- Spreads the air of one fan duct over three ports in a manifold tube.
- Datum: centre of the middle port, on the manifold's flat rear face.
- Ports: three of 50 mm diameter, at −60, 0 and +60 mm along the manifold.
- The manifold's face is 100 mm high with 6 mm rounded edges. Table frames lie from 50 mm above the datum upward.
- The far side is closed by a flat lid with a central 72 mm opening for the duct.
- Air at 3 kPa; all seams airtight.
- Workshop air, 5 to 35 °C. 60 a year.

The ports span 170 mm and are 50 mm high, and the air must reach the outer two without a squeeze. A piece of rectangular hollow section makes all four walls at once, leaving only the two end seams to weld airtight. A folded box would add a corner seam.

The section is 200 × 80 with a 4 mm wall, in S235 like the manifold. Inside it measures 192 × 72, which clears the ports all round. Outside, 80 mm sits on the flat of the 100 mm face with room for the weld, and ends 10 mm below the table frames.

Depth is 60 mm. Air turning sideways then has 60 × 72 = 4,320 mm², slightly more than the duct's 4,070 mm². At 3 kPa the walls carry almost nothing. Two square saw cuts finish the piece.

The model, in FreeCAD:

```python
"""Air box. x runs along the manifold, y to the rear, z up; y = 0 is the outer face of the 3 mm lid, so the brief's datum lies at y = -63."""

import FreeCAD as App
import Part
from FreeCAD import Vector

CAP_T = 3
AIR_BOX = (200, 80, 4)
AIR_BOX_DEPTH = 60


def oblong(width, height, radius, start, end):
    box = Part.makeBox(width, end - start, height, Vector(-width / 2, start, -height / 2))
    return box.makeFillet(radius, [e for e in box.Edges if e.BoundBox.YLength > 1])


def hollow_section(size, start, end):
    width, height, wall = size
    outer = oblong(width, height, 2 * wall, start, end)
    inner = oblong(width - 2 * wall, height - 2 * wall, wall, start, end)
    return outer.cut(inner)


result = hollow_section(AIR_BOX, -AIR_BOX_DEPTH - CAP_T, -CAP_T)
Part.show(result)
```
